- Covers the top of a small motor in its housing on a toy quadcopter, keeps it upright and closes the channel of its leads.
- Datum: motor axis, z = 0 at the housing's rim, x along the strut with the channel.
- Motor can: 7 mm across, top at z 6.4, with a 2.5 mm nose 0.5 mm high and a 1 mm shaft.
- Housing: 9.4 mm across. Three lugs at 60, 180 and 300°, 3.4 mm wide, reach radius 5.25 mm; catch faces at z −2.7.
- Strut: 3.1 mm wide. Its top starts at radius 4.7 mm, z −0.2, and rises at 20° to a 0.7 mm duct wall at radius 23.5 mm.
- Strut lugs: one a side at radius 15.5 mm, 2.4 mm wide, reaching 2 mm from the middle, catch faces 2.7 mm below the strut's top.
- The channel leaves a notch about 1.6 mm wide in the duct wall, up to z 9.5.
- Propeller hub turns above z 8.1, with 0.27 N of lift.
- 400,000 a year, fitted by hand.

Fitting 400,000 caps by hand rules out screws, so the cap snaps on. PP suits that because its loops can spring over the lugs without cracking.

Three loops go round the housing and two grip the strut. Each overlaps its lug by 0.4 mm, with 0.2 mm of play under the catch. The loops' eyes are open from above, so the mould closes through them without slides.

The cap is 9.6 mm across and 7.4 mm high, which leaves 0.7 mm under the hub. Inside it narrows to 7.1 mm, so the can's top is centred in the cap within 0.05 mm a side. The loops leave the cap itself about 0.15 mm a side on the housing, so the cap holds the can's top to about 0.2 mm of the motor axis. A 4.2 mm hole clears the motor's nose and shaft. Three windows open the shoulder.

A 1 mm thick arm lies on the strut and shuts the leads in. It widens by 0.9 mm a side where it runs into the cap. At its far end a tongue 1.4 mm wide rises to fill the notch in the duct wall.

CAD program (CadQuery, mm):

```python
"""Motor cap."""

import math
import cadquery as cq

SEAM = 33  # half the height of a cutting block
WALL = 0.7
BORE = 47
DUCT_SEAM = -4.5
POD_D, POD_TOP = 9.4, -14
SLOT_W = 2.2
SLOT_ANGLES = (85, 180, 275)
STRUT_SLOPE = 20
STRUT_ROOT = -14.2  # top of a strut at the pod's wall
WIDE_W = 3.1
CHANNEL_W = 1.4
LUG_DROP = 2.7
POD_LUG_W, ARM_LUG_W = 3.4, 2.4
CAP_D, CAP_TOP_D, CAP_H, CAP_WALL = 9.6, 9.2, 7.4, 1
CAP_HOLE_D, CAP_WINDOW_DEPTH = 4.2, 3.3
LOOP_T, LOOP_BAR, LOOP_RISE, LOOP_DRAFT = 0.8, 1.1, 3.2, 0.04
LOOP_PLAY = 0.05
CATCH_PLAY = 0.2  # under every barb, and over the can
ARM_T, ARM_LOOP_AT = 1, 15.5
ARM_BLEND = [(4.1, 0.9), (6.5, 0.5), (9, 0.2), (12, 0)]  # radius, and what the arm gains a side as it runs into the cap
MOTOR_D = 7


def strut_top(radius):
    return STRUT_ROOT + (radius - POD_D / 2) * math.tan(math.radians(STRUT_SLOPE))


def along_strut(rows):
    """A loft along a strut. Each row is a radius and the right half of its section, with heights from the strut's top."""
    sections = []
    for radius, half in rows:
        points = [(y, strut_top(radius) + z) for y, z in half]
        points += [(-y, z) for y, z in points[::-1]]
        sections.append(cq.Wire.makePolygon([cq.Vector(radius, y, z) for y, z in points], close=True))
    return cq.Workplane(obj=cq.Solid.makeLoft(sections, True))


def cone(bottom_radius, top_radius, height, z):
    """An upright cone that stands at height z."""
    return cq.Workplane(obj=cq.Solid.makeCone(bottom_radius, top_radius, height, cq.Vector(0, 0, z), cq.Vector(0, 0, 1)))


def facing(angle):
    """The upright plane through a pod's axis that looks out at this angle."""
    c, s = math.cos(math.radians(angle)), math.sin(math.radians(angle))
    return cq.Plane(origin=(0, 0, 0), xDir=(-s, c, 0), normal=(c, s, 0))


def slots(top, bottom, reach):
    """The three upright windows of the cap: round at the end called top, widening toward the other."""
    way = math.copysign(1, bottom - top)
    side, flare = SLOT_W / 2, abs(bottom - top) / 70
    cut = cq.Workplane()
    for angle in SLOT_ANGLES:
        cut = cut.union(
            cq.Workplane(facing(angle))
            .workplane(offset=reach)
            .moveTo(-side, top + way * side * 0.8)
            .threePointArc((0, top), (side, top + way * side * 0.8))
            .lineTo(side + flare, bottom)
            .lineTo(-side - flare, bottom)
            .close()
            .extrude(POD_D / 2 + 0.12 - reach)
        )
    return cut


def cap_room():
    return cone(MOTOR_D / 2 + 0.15, MOTOR_D / 2 + 0.05, CAP_H - CAP_WALL + CATCH_PLAY, POD_TOP)


def cap_windows():
    """What is open from above: the three windows in the shoulder and the eye of each loop."""
    catch = LUG_DROP + CATCH_PLAY
    top = POD_TOP + CAP_H
    height = catch + LOOP_RISE + 0.5
    windows = (
        cq.Workplane("XY", origin=(0, 0, POD_TOP - catch))
        .polarArray(CAP_D / 2 + 0.3, 60, 360, 3)
        .rect(2.4, POD_LUG_W + 0.4)
        .extrude(height, taper=-0.7)
        .cut(cone(CAP_D / 2 + 0.07, CAP_D / 2 - 0.03, height, POD_TOP - catch))
    )
    arm_eyes = along_strut(
        [(ARM_LOOP_AT + s * (ARM_LUG_W / 2 + 0.2), [(WIDE_W / 2 + 1.5, -catch), (WIDE_W / 2 + 1.5, 2)]) for s in (-1, 1)]
    ).cut(cq.Workplane().box(2 * BORE, WIDE_W + 0.04, 2 * SEAM))
    return windows.union(arm_eyes).union(slots(top - CAP_WINDOW_DEPTH, top + 0.5, 3.2))


def make_motor_cap():
    """Drawn with z = 0 lying 14 mm above the rim of the motor's housing, here called the pod. It covers the motor, and its arm closes the wire channel."""
    radius, top = CAP_D / 2, POD_TOP + CAP_H
    inner, low = radius + LOOP_PLAY, LUG_DROP + CATCH_PLAY + LOOP_BAR
    ring = (
        cq.Workplane("XZ")
        .polyline([
            (inner + LOOP_DRAFT, POD_TOP - low + 0.3),
            (inner + 0.2, POD_TOP - low),
            (inner + LOOP_T - LOOP_DRAFT, POD_TOP - low),
            (inner + LOOP_T, POD_TOP),
            (inner + LOOP_T - 0.1, POD_TOP + LOOP_RISE / 2),
            (radius - 0.3, POD_TOP + LOOP_RISE + 0.4),
            (radius - 0.3, POD_TOP),
            (inner, POD_TOP),
        ])
        .close()
        .revolve(360, (0, 0, 0), (0, 1, 0))
    )
    side = [(POD_LUG_W / 2 + 1.2, POD_TOP - low - 0.01), (POD_LUG_W / 2 + 1.26, POD_TOP), (POD_LUG_W / 2 + 1.18, POD_TOP + 5)]
    outline = (
        cq.Sketch()
        .polygon([*side, *[(-x, z) for x, z in side[::-1]], side[0]])
        .vertices("<Y")
        .fillet(0.9)
        .reset()
    )
    plates = cq.Workplane()
    for angle in (60, 180, 300):
        plates = plates.union(cq.Workplane(facing(angle)).workplane(offset=3.5).placeSketch(outline).extrude(3))
    loops = ring.intersect(plates)

    half, out = WIDE_W / 2, WIDE_W / 2 + LOOP_PLAY + LOOP_T
    arm = along_strut(
        [(r, [(half + gain, 0.02), (half + gain - 0.02, ARM_T - 0.3), (half + gain - 0.35, ARM_T)]) for r, gain in (*ARM_BLEND, (BORE / 2 - 0.2, 0))]
    )
    cap = (
        cone(radius, CAP_TOP_D / 2, CAP_H, POD_TOP)
        .edges(">Z")
        .fillet(1)
        .union(loops)
        .union(arm)
        .cut(cq.Workplane("XY", origin=(0, 0, POD_TOP)).circle(inner).extrude(-1))
    )

    # a loop on each side of the arm
    ends = [ARM_LOOP_AT + s * (ARM_LUG_W / 2 + 1.1) for s in (-1, 1)]
    arm_loops = along_strut(
        [(r, [(out - LOOP_DRAFT, -low), (out, 0.25), (out - 0.05, 0.5), (half - 0.2, ARM_T - 0.05)]) for r in ends]
    ).cut(along_strut(
        [(r, [(half + LOOP_PLAY + 0.2, -low - 0.1), (half + LOOP_PLAY + LOOP_DRAFT, -low + 0.3), (half + LOOP_PLAY, 0.02)]) for r in ends]
    ))

    # tongue that closes the notch in the duct wall
    start, face, back = BORE / 2 - 0.6, BORE / 2 + 0.05, BORE / 2 + WALL - 0.03
    tongue = (
        cq.Workplane("XZ")
        .polyline([
            (start, strut_top(start) + 0.02),
            (back, strut_top(back) + 0.02),
            (back, DUCT_SEAM - 0.05),
            (face, DUCT_SEAM - 0.05),
            (face, strut_top(face) + ARM_T - 0.1),
            (start, strut_top(start) + ARM_T - 0.1),
        ])
        .close()
        .extrude(CHANNEL_W / 2, both=True)
    )

    return (
        cap.union(arm_loops)
        .union(tongue)
        .cut(cap_room())
        .cut(cap_windows())
        .cut(cq.Workplane("XY", origin=(0, 0, top)).circle(CAP_HOLE_D / 2).extrude(-(CAP_WALL + 0.1)))
    )


result = make_motor_cap()
```
